We need a foot to stand a satellite antenna's mast on one of the frame tubes inside a drone. There are two per aircraft, 120 a year.

Take the centre of the mast's lower end as datum, with z up the mast. The mast is a 14 mm aluminium tube, 133 mm long. The frame tube is 25 mm across, and its axis crosses the mast's axis 18.9 mm below the datum. The two axes aren't square: the frame tube rises outward, at 74° to the mast. The hull's skin holds the mast again 35 mm up, in a close hole.

A 2.4 mm antenna cable comes down inside the mast and must leave toward the middle of the aircraft. Antenna and mast weigh 45 g; a hard landing makes that about 5 N. It is dry inside the hull. Neither tube may be drilled.

With 5 N to carry and no drilling allowed, this is a bonding piece: it needs two good glue faces at an odd angle. Printed PA12 gives the skewed saddle directly, where milling would need a tilted setup for a part that carries almost nothing.

The body is a 19 mm round post. Its top has a 14.2 mm socket, 12 mm deep, which leaves 0.1 mm all round for adhesive and a 2.4 mm wall. Its underside is hollowed to 25.2 mm along the frame tube's axis, so the post sits down on the tube and takes its angle from it.

A 6 mm wide slot, 3.2 mm deep, runs from the socket's floor out through the inboard side. The frame tube falls away on that side, so the floor is thickest there, and the 2.4 mm cable gets out without a hole in the mast.

The part in FreeCAD (millimetres):

```python
"""Mast foot."""

import FreeCAD as App
import Part
from FreeCAD import Vector

MOTOR_CIRCLE_R, MOTOR_Z, UPSWEEP = 800, 423, 8  # where each motor's axis crosses its arm's
MAST_R = 250
MAST_Z = 364
MAST_D = 14
MAST_SEAT = 12
MOUTH = -458  # from the motor's axis
SOCKET_DEPTH = 50
ROOT_D = 25
ROOT_L = 121.5
GLUE = 0.1  # play in a bonded seat

# The mast stands on its arm's bearing, so both are placed in the arm's own frame
Y_AXIS = Vector(0, 1, 0)
STUB = App.Placement(Vector(MOTOR_CIRCLE_R, 0, MOTOR_Z), App.Rotation(Y_AXIS, -UPSWEEP))
ALONG = App.Rotation(Y_AXIS, 90)  # a piece's z along its arm; its -x is then up
ROOT = App.Placement(Vector(MOUTH - SOCKET_DEPTH - ROOT_L, 0, 0), ALONG)
MAST = App.Placement(Vector(MAST_R, 0, MAST_Z), App.Rotation(Y_AXIS, UPSWEEP))

root = MAST.inverse() * STUB * ROOT
foot = Part.makeCylinder(MAST_D / 2 + 2.5, MAST_SEAT + 14, Vector(0, 0, -14))

arm = Part.makeCylinder(ROOT_D / 2 + GLUE, ROOT_L)
arm.Placement = root
foot = foot.cut(arm)

seat = Part.makeCylinder(MAST_D / 2 + GLUE, MAST_SEAT)
foot = foot.cut(seat)

# the cable's way out
slot = Part.Wire([
    Part.LineSegment(Vector(-12, -3, 0), Vector(0, -3, 0)).toShape(),
    Part.Arc(Vector(0, -3, 0), Vector(3, 0, 0), Vector(0, 3, 0)).toShape(),
    Part.LineSegment(Vector(0, 3, 0), Vector(-12, 3, 0)).toShape(),
    Part.LineSegment(Vector(-12, 3, 0), Vector(-12, -3, 0)).toShape(),
])
foot = foot.cut(Part.Face(slot).extrude(Vector(0, 0, -3.2)))

result = foot.removeSplitter()
Part.show(result)
```
